This dark box holds two grating stages that pick out one wavelength in a plate reader; there are two per reader, 106 mm apart, so 1,600 a year. From the centre of its foot (y back, z up), M12 × 1 sockets for fibres or a detector enter the front at x = ±24, z = 34, and between them a NEMA 11 motor (22 mm pilot, M2.5 screws in a 23 mm square) turns a 58 mm slit wheel at y = −52.5; gratings 25 mm square hang from a lid and turn about x = ±24, y = 36. M4 screws at (±45,±57) hold the deck below and the lid above, and a dividing wall, on M3 countersunk screws from below at (0,−45) and (0,−29), ends at y = 4.9; behind it no light may cross between the stages.

Fibres, wheel and gratings must keep their places, so one rigid piece carries or locates them all: a block of aluminium 6061, 100 × 124 × 64 mm, milled in three set-ups and black anodised. About 70% becomes chips. A casting would save metal, but its sockets, threads and seats would still need machining.

The wheel sets the height: 58 mm, with 1 mm free above and below it, over a 4 mm floor. The walls are 6 mm thick. An 8 mm baffle, left standing from y = 5 to the rear, carries on the dividing wall and leaves each grating a bay 40 mm wide to turn in.

The room's inside corners have radius 9. That lets a stout cutter reach 60 mm down, and it leaves 3 mm of metal round the corner M4 threads; with radius 3 only 0.7 mm would remain.

The model, in FreeCAD:

```python
"""Monochromator housing."""

import FreeCAD as App
import Part
from FreeCAD import Vector

FERRULE = 12
SENSOR_D = 8
MONO_W = 100
MONO_L = 124
MONO_H = 64
MONO_WALL = 6
MONO_FLOOR = 4
MONO_AXIS = 34
MONO_PORT = 24
BAFFLE_Y = 5
SLIT_WALL_HOLES = [(0, -45), (0, -29)]
MONO_HOLES = [(x, y) for x in (-45, 45) for y in (-57, 57)]
PITCH = {2: 0.4, 2.5: 0.45, 3: 0.5, 4: 0.7, 5: 0.8, SENSOR_D: 1, FERRULE: 1}
CLEAR = {2.5: 2.9, 3: 3.4, 4: 4.5, 5: 5.5}
FACING = {"+z": Vector(0, 0, 1), "-z": Vector(0, 0, -1), "+x": Vector(1, 0, 0), "-x": Vector(-1, 0, 0), "+y": Vector(0, 1, 0), "-y": Vector(0, -1, 0)}


def facing(way, level, points):
    """Places on the face that looks that way at that level; points are its other two coordinates."""
    k = "xyz".index(way[1])
    return [(Vector(*p[:k], level, *p[k:]), FACING[way]) for p in points]


def square(pitch, x=0, y=0):
    return [(x + a * pitch / 2, y + b * pitch / 2) for a in (-1, 1) for b in (-1, 1)]


def pair(pitch, x=0, y=0):
    return [(x - pitch / 2, y), (x + pitch / 2, y)]


def holes(shape, places, d, depth):
    for point, outward in places:
        shape = shape.cut(Part.makeCylinder(d / 2, depth, point, -outward))
    return shape


def tapped(shape, places, d, depth):
    """Blind thread, with the tap drill running on beyond it."""
    shape = holes(shape, places, d, depth)
    return holes(shape, places, d - PITCH[d], depth + 2 * PITCH[d])


def countersunk(shape, places, depth):
    """For ISO 10642 M3."""
    shape = holes(shape, places, CLEAR[3], depth)
    for point, outward in places:
        shape = shape.cut(Part.makeCone(3.4, CLEAR[3] / 2, 1.7, point, -outward))
    return shape


housing = Part.makeBox(MONO_W, MONO_L, MONO_H, Vector(-MONO_W / 2, -MONO_L / 2, 0))

room = Part.makeBox(
    MONO_W - 2 * MONO_WALL,
    MONO_L - 2 * MONO_WALL,
    MONO_H,
    Vector(-MONO_W / 2 + MONO_WALL, -MONO_L / 2 + MONO_WALL, MONO_FLOOR),
)
# baffle between the gratings; the slit wall carries it on to the wheel
room = room.cut(Part.makeBox(8, MONO_L, MONO_H, Vector(-4, BAFFLE_Y, MONO_FLOOR)))
corners = [e for e in room.Edges if e.BoundBox.ZLength > 1 and abs(e.CenterOfMass.y) > 20]
room = room.makeFillet(9, corners)
housing = housing.cut(room)

for points, d in ((pair(2 * MONO_PORT, 0, MONO_AXIS), FERRULE), ([(0, MONO_AXIS)], 22.2), (square(23, 0, MONO_AXIS), CLEAR[2.5])):
    housing = holes(housing, facing("-y", -MONO_L / 2, points), d, MONO_WALL)
housing = tapped(housing, facing("+z", MONO_H, MONO_HOLES) + facing("-z", 0, MONO_HOLES), 4, 10)
housing = countersunk(housing, facing("-z", 0, SLIT_WALL_HOLES), MONO_FLOOR)

result = housing
Part.show(result)
```
